This screw draws a magnet along inside a small hopping unit for a space rover. Datum: the outer face of the housing's plain end wall; the gear end's outer face is at 24 mm.

- Bores: 1.7 mm diameter from 0 to 4.6 mm, and 2.05 mm from 19.4 to 24 mm. The housing is a polymer, good for 20 MPa under thrust.
- Nut: M2 × 0.25, sweeping from 5.4 to 18.6 mm. It is already in the housing when the screw goes in from the gear end.
- A gear wheel with a 2 mm bore, 1.5 mm thick, must sit between 24.6 and 26.2 mm.
- Beyond the plain end, an M1.6 nut and a 0.3 mm washer take thrust the other way.
- A stalled motor gives 120 N of thrust, either way, and 34 mN·m.
- Dry, in vacuum. Two a year.

Everything that goes into the housing has to pass through the 2.05 mm bore, and the tip through the nut as well. So the diameters step up toward the gear end: a 1.6 mm journal, which clears the nut's 1.73 mm core, then the M2 × 0.25 thread, then a collar.

The thread is 15.1 mm long and outruns the nut at both ends. The collar is 3.6 mm across and 0.6 mm thick. It bears on 6.9 mm² of housing around the bore, so 120 N makes 17 MPa. Its other face is the wheel's shoulder. Behind it a knurled 2.03 mm seat takes the wheel as a press fit.

The tip carries M1.6 for the nut. That thread is the weakest section under pull: 120 N over 1.27 mm² is 94 MPa, well within stainless 303. I choose 303 because it turns cleanly at this size. The screw is turned against the tailstock, since it is slender.

The model, in CadQuery:

```python
"""Lead screw. M2 x 0.25 between its journals, longer than the nut can go, and M1.6 at its tip; the wheel is pressed onto a knurl, up to the collar.
MoS2 is burnished into thread, journals and thrust faces. z = 0 is the tip, 2.2 outside the plain end wall's outer face, and z runs toward the gear end."""

import cadquery as cq

BOX_X = (-14, 10)
WHEEL_T = 1.5
SCREW_FROM = -16.2
SCREW_JOURNAL = 7.1
SEAT_D = 2.03
JOURNAL_D = 1.6
SCREW_FLOAT = 0.15
SCREW_COLLAR = (3.6, 0.6)
COLLAR_AT = BOX_X[1] + SCREW_FLOAT / 3 - SCREW_FROM
SCREW_SEAT = COLLAR_AT + SCREW_COLLAR[1]
SCREW_L = SCREW_SEAT + WHEEL_T + 0.3


journal, collar, seat = JOURNAL_D / 2, SCREW_COLLAR[0] / 2, SEAT_D / 2
screw = (
    cq.Workplane("XZ")
    .polyline([(0, 0), (journal - 0.2, 0), (journal, 0.2), (journal, SCREW_JOURNAL), (1, SCREW_JOURNAL + 0.2), (1, COLLAR_AT), (collar, COLLAR_AT),
               (collar, SCREW_SEAT), (seat, SCREW_SEAT), (seat, SCREW_L - 0.3), (seat - 0.3, SCREW_L), (0, SCREW_L)])
    .close()
    .revolve(360, (0, 0, 0), (0, 1, 0))
)

result = screw
```
